- Job: hold the fixed axle of a hub motor in the open slot of a suspension arm, and stop it from turning.
- The axle is 16 mm round and lies level. Its flat faces down, 6.5 mm below the axle's centre (the datum), and is 9.3 mm wide.
- The arm's underside lies 6 mm below the same centre. It is 44 mm long and 30 mm wide, with four M5 threads, 10 mm deep, at 30 mm along the arm by 16 mm across.
- The motor's peak torque of 6 N m tries to turn the axle.
- Indoor use on mopped floors, close to the ground.
- The wheel must come off for service.
- 300 a year.

A flat plate does this job: the axle already has a flat to press on. It is laser cut from 4 mm mild steel and zinc plated against mop water. The outline matches the arm's 44 × 30 mm underside, and the four 5.5 mm holes match its threads.

The plate touches the axle first and leaves 0.5 mm to the arm, so the screws' pull reaches the flat. This also means that the plate bends, and it limits how hard the screws may be tightened. At 0.5 kN a screw, about 0.5 N m, each side carries 1 kN at 10.3 mm from the flat's edge. On a section of 30 × 4 mm that is 129 MPa. The motor's 6 N m, over the 30 mm between the screws, adds 0.2 kN to one side and makes it 155 MPa, against 235. The flat then resists 2 kN × 4.66 mm = 9.3 N m, against the motor's 6. Thread lock keeps such lightly tightened screws in place.

The model, in OpenSCAD:

```openscad
// Axle clamp. x runs along the arm, z up; z = 0 is the face that presses on the flat, 6.5 mm below the axle's centre.

$fn = 96;

SIDES = [-1, 1];  // left, right
CLEAR_M5 = 5.5;  // ISO 273 medium hole
SWING_W = 30;
CLAMP_L = 44;
CLAMP_T = 4;
CLAMP_BOLTS = [30, 16];
CORNER_R = 3;


module grid(dx, dy) {
    for (a = SIDES, b = SIDES)
        translate([a * dx / 2, b * dy / 2])
            children();
}


module clamp() {
    translate([0, 0, -CLAMP_T])
        linear_extrude(CLAMP_T)
            difference() {
                offset(r = CORNER_R)
                    square([CLAMP_L - 2 * CORNER_R, SWING_W - 2 * CORNER_R], center = true);
                grid(CLAMP_BOLTS[0], CLAMP_BOLTS[1])
                    circle(d = CLEAR_M5);
            }
}


clamp();
```
